When the robot changes grippers, it sets the old one down on a stand with four upright pins. Design the socket that drops over a pin.

The pins are 38 in diameter and 15 high with rounded tops, and each rises from a flat shoulder that carries the weight. The gripper weighs 90 kg, so about 220 N comes on each socket, plus a knock as it lands. The robot may arrive 2 mm off.

Datum: the pin's shoulder, on the pin's axis. The socket hangs under the edge of an aluminium plate, 15 thick and 18 high, whose underside is 42 above the datum. The same plate has a flank 32 to one side of the axis.

The hall is dusty and the sockets are used bare. Four on each gripper, 240 a year.

A steel pin rubs in the socket at every change, and paint would wear off. Stainless 304 needs none. The shape is round, so it is turned and bored from bar.

The bore is 40, which leaves 1 round the pin. A 3 chamfer at the mouth widens it to 46, so a gripper that arrives 2 off still slides in. The outside is 58. That leaves a flat ring round the mouth to sit on the pin's shoulder, and 3 to the plate's flank.

Its height is the full 42, so the ring meets the shoulder while the top bears on the plate. The bore is 28 deep, and the remaining 14 is a solid top with one 9 hole. An M8 screw goes up through it into the plate's edge. Its head is 8 high and hidden in the bore, which leaves 20 for a pin of 15.

CAD program (FreeCAD, mm):

```python
"""Parking boss."""

import FreeCAD as App
import Part
from FreeCAD import Vector

BOSS_D = 58
BOSS_H = 42
CLEARANCE = {3: 3.4, 4: 4.5, 5: 5.5, 6: 6.6, 8: 9, 10: 11, 12: 13.5, 16: 17.5, 20: 22}


def chamfered(profile):
    """The points of a half section (r, z); a third number chamfers that corner."""
    points = []
    for before, corner, after in zip(profile[-1:] + profile[:-1], profile, profile[1:] + profile[:1]):
        here = Vector(corner[0], 0, corner[1])
        if len(corner) > 2:
            for n in (before, after):
                points.append(here + (Vector(n[0], 0, n[1]) - here).normalize() * corner[2])
        else:
            points.append(here)
    return points


def spun(profile):
    """A half section turned about Z."""
    points = chamfered(profile)
    face = Part.Face(Part.makePolygon(points + points[:1]))
    return face.revolve(Vector(0, 0, 0), Vector(0, 0, 1), 360)


BOSS_FLOOR = 28
PARKING_BOSS = [(20, 0, 3), (BOSS_D / 2, 0, 1), (BOSS_D / 2, BOSS_H, 1), (CLEARANCE[8] / 2, BOSS_H), (CLEARANCE[8] / 2, BOSS_FLOOR), (20, BOSS_FLOOR)]

result = spun(PARKING_BOSS)
Part.show(result)
```
